Staff slide a 2.5 kg battery pack sideways into a robot's chest until it clicks. Your part guides it, holds it and carries its socket.

Datum: pack's mid-height, x up, y the way in, z forward.
- Pack: x ±60, y -99 to 83, z -60 to 20. Each long side has a groove 9 deep and 2 wide at z = -18.25, open at the inner end and closed at y = -84.5. Outside the groove a 6 mm wide relief runs 3 mm deep. A recess in the pack's front takes the socket: x -37.5 to -0.5, from y = 63 to the inner end, and back to z = 8.5.
- Two sprung catches stand 1.2 mm out of those sides near y = -72, 13 mm high about z = 0.
- Torso: four posts with M3 threads at (±47, ±76), faces at z = 24.5.
- Socket: 36 x 20 x 14, centred on (-19, 73), with M3 threads 28 apart in its front face. Its leads leave forward.

The pack must stay put at 10 g when the robot falls. Fit 5,000 robots a year.

Rails, catch plates and socket mount can all be one folded channel. I laser-cut it from 1.5 mm aluminium 5052-H32, which folds well at an inside radius of 1.5 mm, and fold the rails first while the brake can still reach them.

The channel is 120.8 mm wide inside, 0.4 mm clear of the pack on each side, and 170 mm long. Its lips are the rails: 1.5 mm thick in a 2 mm groove. Their ends stop the pack at the groove's closed end. In a channel of 168 mm they would still be 0.5 mm from it when the pack's recess meets the socket at y = 63. The socket would take every push, and 245 N in a 10 g fall on that side. With 1 mm more at each end, the rails stop the pack 0.5 mm short of the socket.

At 10 g the pack pulls on the lips with 245 N. Half of that, 8 mm out on 170 x 1.5 mm, gives 15 MPa. A fall on the head presses the pack on the upper wall, some 44 mm from the base: about 170 MPa, against a yield of 193. So the sheet needs no stiffening.

A window of 10 x 16 mm in each side takes a catch. It is centred on y = -72.5, because the rails stop the pack 0.5 mm further out. The base lies against the posts at z = 24.5. It has four holes for them, two for the socket and one of 17 mm for the leads. Tumbling takes off the burrs that would scrape the pack.

The part in CadQuery (millimetres):

```python
"""Battery cage."""

import cadquery as cq

CLEAR = {2: 2.4, 2.5: 2.9, 3: 3.4, 4: 4.5, 5: 5.5, 6: 6.6}
BATTERY, BATTERY_AT = (120, 182, 80), (139, -8, -20)
CAGE_THICK = 1.5
CAGE_Z = 23
CAGE_LENGTH = 170  # the rails' ends stop the pack 0.5 short of the socket
RAIL_Z = -18
RAIL_DEPTH = 9
CAGE_SCREWS = [(x, y) for x in (92, 186) for y in (-76, 76)]
LATCH_Y = -72.5  # where the catches are once the rails stop the pack
LATCH_WINDOW = (10, 16)
SOCKET_AT, SOCKET, SOCKET_HOLE = (120, 73), (36, 20, 14), 17


def rounded_bar(width, bottom, top, radius):
    """A bar along the cage, its long edges rounded."""
    return (
        cq.Workplane("XY", origin=(0, 0, bottom))
        .box(width, CAGE_LENGTH, top - bottom, centered=(True, True, False))
        .edges("|Y")
        .fillet(radius)
    )


def socket_spots():
    return [(SOCKET_AT[0] + k * (SOCKET[0] / 2 - 4), SOCKET_AT[1]) for k in (1, -1)]


def cage_holes():
    """(x, y, diameter) in the base, about the cage's middle."""
    return ([(x - BATTERY_AT[0], y, CLEAR[3]) for x, y in CAGE_SCREWS + socket_spots()]
            + [(SOCKET_AT[0] - BATTERY_AT[0], SOCKET_AT[1], SOCKET_HOLE)])


# a channel whose lips are the battery's rails
inside = BATTERY[0] + 2 * 0.4
rail_bottom, rail_top = RAIL_Z - CAGE_THICK / 2, RAIL_Z + CAGE_THICK / 2
mouth = inside + CAGE_THICK - 2 * RAIL_DEPTH

part = (
    rounded_bar(inside + 2 * CAGE_THICK, rail_bottom, CAGE_Z + CAGE_THICK, 2 * CAGE_THICK)
    .cut(rounded_bar(inside, rail_top, CAGE_Z, CAGE_THICK))
    .cut(cq.Workplane("XY", origin=(0, 0, RAIL_Z)).box(mouth, CAGE_LENGTH, 2 * CAGE_THICK))
)

for x, y, d in cage_holes():
    part = part.cut(
        cq.Workplane("XY", origin=(x, y, CAGE_Z)).circle(d / 2).extrude(CAGE_THICK)
    )

windows = (
    cq.Workplane("XY", origin=(0, LATCH_Y, 0))
    .box(2 * BATTERY[0], *LATCH_WINDOW)
    .edges("|X")
    .fillet(1)
)

result = part.cut(windows)
```
